The dummy derelict satellite beside an exhibition spacecraft needs a small dish aerial on its flank. It plugs into a blind hole of 5.2 mm diameter and 6 mm depth, pointing straight out of the shell; 5 mm to one side of the hole's axis the shell rises 6 mm above the hole's mouth, and the dish has to look over that step. Only handling loads it, when the satellite is lifted onto the plinth, and one is made a year, painted, for indoor use.

Stem, dish and feed together are one small round shape with thin walls. Turning it would waste a bar of 42 mm, while nylon powder prints it whole and shrugs off a knock in handling.

The stem is 5 mm thick, which leaves 0.1 mm all round for glue in the hole. It goes in 6 mm and shows 14 mm, so the back of the dish stands about 8 mm clear of the shell's step.

The dish is 42 mm across. Its rim is 1.5 mm thick along the axis and 1.3 mm square to the sloping wall, enough to survive being picked up by it, and the back rises from the stem to the rim in a wide curve. In the middle a tapered spike stands for the feed, 2.5 mm higher than the rim, and thick enough at 2.4 mm across its tip not to break off.

CAD program (build123d, mm):

```python
"""Target dish. z points out of the shell, and the mouth of the stem's hole lies at z = 4."""

from build123d import *

TARGET_DISH_D = 42
TARGET_STEM_D = 5


def outline(points, plane=Plane.XY):
    """A sketch through corners (x, y); a third number rounds the corner, or chamfers it if it is negative."""
    corners = [p[:2] for p in points]
    if sum(a[0] * b[1] - b[0] * a[1] for a, b in zip(corners, corners[1:] + corners[:1])) < 0:
        corners.reverse()
    with BuildSketch(plane) as sketch:
        Polygon(*corners, align=None)
        for x, y, size in (p for p in points if len(p) == 3):
            corner = sketch.vertices().sort_by_distance((x, y, 0))[0]
            fillet(corner, size) if size > 0 else chamfer(corner, -size)
    return sketch.sketch


def half_section(*points):
    """The sketch (radius, z) that a round piece is revolved from."""
    return outline(list(points), Plane.XZ)


r, stem = TARGET_DISH_D / 2, TARGET_STEM_D / 2
with BuildPart() as dish:
    revolve(half_section((0, -2), (stem, -2), (stem, 18), (r / 2, 20, 20), (r, 26), (r, 27.5), (r / 2, 21.8, 18), (2.2, 20.2), (1.2, 30), (0, 30)), Axis.Z)

result = dish.part
```
